The lid of a generator set's electrical cabinet lies on the top edges of 2 mm steel walls, which are too thin to take its screws. Four of these parts, two on each side wall, give the screws a hold: each screw is an M5, comes from above and stands 13 mm in from the wall's inner face, and the lid's underside is level with the wall's top edge. The lid, its bracket and the share of the roof that is screwed to the bracket weigh about 25 kg and may be thrown up at 2 g in transport. The roof pulls on the bracket 173 mm in front of the front two screws, and the back two stand 140 mm behind those; the lid comes off for service, the place is dry, and 1,600 parts are needed a year.

A thread is all that is missing, so the part is a small flat tab with one M5 hole. It is cut by laser from 5 mm S235, tapped, welded to the wall along its straight 30 mm edge and powder coated with the cabinet.

The thread sets the thickness: 5 mm gives six turns, where a flange folded from the wall would give two and a half. The load does not. The roof pulls in front of all four screws and tips the lid about the back two, so the front two carry the most. With the whole weight taken at the bracket, each of them pulls at 2 g with 25 x 9.81 x 2 x (173 + 140) / 140 / 2 = 548 N, and 13 mm from the wall that makes 7.1 N m on 125 mm³, or 57 MPa, a quarter of the tab's yield strength.

The wall is the weak spot, and there the part as drawn misses. The same 7.1 N m bends the wall's 2 mm sheet, and 30 mm of that has only 20 mm³: 355 MPa, where DC01 yields at 280 at most. On the front two tabs the welded edge must grow from 30 to 90 mm, with the hole still at its middle. That makes 60 mm³ and 118 MPa, under the 140 MPa at which the softest DC01 yields.

The tab is flat on top, so it can be welded level with the wall's edge. The lid then rests on it, and the screw clamps metal on metal; with a gap there, tightening would bend the tab. It ends 10 mm beyond the hole's centre, in rounded corners.

The part in OpenSCAD (millimetres):

```openscad
// Short lug.

$fn = 96;

tapped_t = 5;  // thick enough to take an M5 thread
short_lug = 13;
eps = 0.01;

// A tab, tapped M5 at its origin, which stands on a wall at x = -reach.
module panel_lug(reach) {
    translate([0, 0, -tapped_t])
        difference() {
            linear_extrude(tapped_t)
                hull() {
                    translate([-reach, -15])
                        square([eps, 30]);
                    for (y = [-10, 10])
                        translate([5, y])
                            circle(r = 5);
                }
            translate([0, 0, -eps])
                cylinder(d = 5, h = tapped_t + 2 * eps);
        }
}

panel_lug(short_lug);
```
